The foot of a six-axis robot arm joins its first, vertical joint to a steel plate. Heights are from the mounting face. Below are four M8 threads on a 150 mm circle and, between them, two Ø6 dowels on the same circle that stand up 7 mm. From above comes the joint's spigot, Ø103.94, with its end face at 82.8 mm; it has 16 radial M4 threads at 88.3 mm and a Ø5 dowel that stands out 4.5 mm at the same height. A rubber band 12 mm wide, with a bore of Ø111.8 unstretched, must cover those screws. An M20 panel socket with a Ø30 flange faces left at 35 mm, and its three cores rise through the middle into the joint. The joint turns with up to 204 N m, but a brake that drops in at speed puts 360 N m on it, and the arm tips with as much in any direction. Used indoors, 30 a year.

Everything here lies round one axis, so the base is turned from 6061-T6 and then milled and drilled; a round piece needs no pattern. It is 94.8 mm high and flares from a Ø118 neck to a Ø173 foot.

Tipping about the foot's rim loads the farthest bolt with at most 360 / 0.162 = 2.2 kN, little for M8. Pockets 16 mm wide let their heads down to 14 mm above the face. One dowel has a round hole and the other a slot 9 mm long, so the two pitches need not agree.

The top is bored Ø104, 12 mm deep, and the spigot bears on a 2 mm shoulder. Sixteen countersunk screws share 360 / 0.052 = 6.9 kN, about 433 N each, and an open slot takes the dowel. The heads are sunk below the Ø114 collar, so the band lies flat. A Ø32 spot face, 65 mm from the axis, gives the socket a flat seat on a hollow body. At 68 mm it would run out of the flare 10.6 mm above the socket's middle, and the top 4.4 mm of the flange would hang free. At 65 mm the flare reaches 16.1 mm above the middle, past the flange's 15, and 2 mm of wall is left at the face's lower edge.

CAD program (FreeCAD, mm):

```python
"""Base."""

import math
import FreeCAD as App
import Part
from FreeCAD import Vector

SHEET_HOLE = {3: 3.4, 4: 4.5, 5: 5.5, 6: 6.6, 8: 9, 2: 2.4, 2.5: 2.9}  # ISO 273 clearance holes
SHOULDER = 169.2
BASE_R, BASE_BOLT_R, BASE_SEAT, BASE_PLUG_Z, BASE_PLUG_R, BASE_POCKET = 86.5, 75, 14, 35, 65, 16
BASE_DOWEL_DEPTH = 8
BASE_SPOT_FACE = 32
BASE_SLOT = 9  # the second dowel's seat is this long, so that the two pitches need not agree
DOWEL_FIT = 0.02
LEAD_IN = 0.5


class LARGE:
    """The large joint's sizes that the base needs. Its z runs to the output, from where the branch (x) crosses the axis."""
    span, branch, branch_r, neck, collar_r, spigot_r = 148.4, 74, 59, 62, 57, 52
    radials, screw_row, key, m = 16, 67.5, (5, 10), 4  # coupling
    nose = span - neck  # front of the output flange
    skirt = span - branch  # back of the output flange
    key_floor = screw_row - key[0] / 2 - 0.3


BASE_H = SHOULDER - LARGE.skirt


def polar(r, angle, z=0):
    return Vector(r * math.cos(math.radians(angle)), r * math.sin(math.radians(angle)), z)


def facing(at, way):
    """A place whose z points along way."""
    return App.Placement(at, App.Rotation(Vector(0, 0, 1), way))


def bolt_circle(r, count, z, start=None):
    start = 180 / count if start is None else start
    return [App.Placement(polar(r, start + 360 * k / count, z), App.Rotation()) for k in range(count)]


def radial_circle(r, count, z):
    return [facing(polar(r, a, z), polar(1, a)) for a in (360 * (k + 0.5) / count for k in range(count))]


def section(points):
    """A closed outline. A third number breaks that corner: a chamfer, or a radius if it is negative."""
    spots = [Vector(p[0], 0, p[1]) for p in points]
    ends = []
    for k, p in enumerate(points):
        a, b = (spots[k - 1] - spots[k]).normalize(), (spots[(k + 1) % len(spots)] - spots[k]).normalize()
        size, half = p[2] if len(p) > 2 else 0, a.getAngle(b) / 2
        back = size if size >= 0 else -size / math.tan(half)
        crown = spots[k] + (a + b).normalize() * (size * (1 - 1 / math.sin(half))) if size < 0 else None
        ends.append((spots[k] + a * back, crown, spots[k] + b * back))
    edges = []
    for k, (start, crown, end) in enumerate(ends):
        if (start - ends[k - 1][2]).Length > 1e-6:
            edges.append(Part.LineSegment(ends[k - 1][2], start).toShape())
        if crown is not None:
            edges.append(Part.Arc(start, crown, end).toShape())
        elif (end - start).Length > 1e-6:
            edges.append(Part.LineSegment(start, end).toShape())
    return Part.Face(Part.Wire(edges))


def turn(points):
    """Revolves an outline of (radius, z)."""
    return section(points).revolve(Vector(0, 0, 0), Vector(0, 0, 1), 360)


def slot(a, b, width, height):
    """An upright slot whose ends are centred on a and b."""
    along = (b - a).normalize() * (width / 2)
    side = Vector(-along.y, along.x, 0)
    edges = [
        Part.LineSegment(a - side, b - side).toShape(),
        Part.Arc(b - side, b + along, b + side).toShape(),
        Part.LineSegment(b + side, a + side).toShape(),
        Part.Arc(a + side, a - along, a - side).toShape(),
    ]
    return Part.Face(Part.Wire(edges)).extrude(Vector(0, 0, height))


def holes(places, d, depth, above=0.0):
    """Holes that run down each place's z."""
    hole = Part.makeCylinder(d / 2, depth + above, Vector(0, 0, -depth))
    return [hole.transformed(at.toMatrix()) for at in places]


def countersinks(places, m, depth):
    head, bore = 1.12 * m, SHEET_HOLE[m] / 2
    sink = turn([(0, 0.5), (head + 0.5, 0.5), (bore, bore - head), (bore, -depth), (0, -depth)])
    return [sink.transformed(at.toMatrix()) for at in places]


def collar_screws(j, z):
    """Countersunk heads round a collar, sunk so that the band lies flat over them."""
    return radial_circle(j.collar_r - 0.3, j.radials, z)


def key_slot(j, z):
    """Open to the collar's end, for the spigot's dowel; the band hides it."""
    width = j.key[0] + DOWEL_FIT
    return Part.makeBox(j.collar_r - j.spigot_r + 2, width, j.branch - j.key_floor,
                        Vector(j.spigot_r - 1, -width / 2, z + j.key_floor))


def base_bolts(z):
    return bolt_circle(BASE_BOLT_R, 4, z)


def base_dowels(z):
    return bolt_circle(BASE_BOLT_R, 2, z, 90)


BASE_PLUG = facing(Vector(-BASE_PLUG_R, 0, BASE_PLUG_Z), Vector(-1, 0, 0))
BASE_COLLAR = SHOULDER - LARGE.span

j, neck = LARGE, SHOULDER - LARGE.nose
base = turn([(63, 0, 1), (BASE_R, 0, 0.5), (BASE_R, 12, -4), (j.branch_r, 62, -30), (j.branch_r, neck), (j.collar_r, neck), (j.collar_r, BASE_H), (j.spigot_r, BASE_H, LEAD_IN),
             (j.spigot_r, neck), (j.spigot_r - 2, neck), (j.spigot_r - 2, 60), (63, 24)])

cuts = holes(base_bolts(BASE_SEAT), SHEET_HOLE[8], BASE_SEAT)
for angle in (45, 135, 225, 315):
    cuts.append(slot(polar(BASE_BOLT_R, angle, BASE_SEAT), polar(BASE_BOLT_R + 20, angle, BASE_SEAT), BASE_POCKET, 45))

upward = App.Placement(Vector(0, 0, 0), App.Rotation(Vector(1, 0, 0), 180))
cuts += holes([base_dowels(0)[0] * upward], 6, BASE_DOWEL_DEPTH)
seat, width = base_dowels(0)[1].Base, 6 + DOWEL_FIT
reach = Vector(0, (BASE_SLOT - width) / 2, 0)
cuts.append(slot(seat - reach, seat + reach, width, BASE_DOWEL_DEPTH))

cuts += holes([BASE_PLUG], BASE_SPOT_FACE, 0, 25)
cuts += holes([BASE_PLUG], 20, 20)
cuts += countersinks(collar_screws(j, BASE_COLLAR + j.screw_row), j.m, j.collar_r - j.spigot_r + 1)
cuts.append(key_slot(j, BASE_COLLAR))

for tool in cuts:
    base = base.cut(tool)

result = base.removeSplitter()
Part.show(result)
```
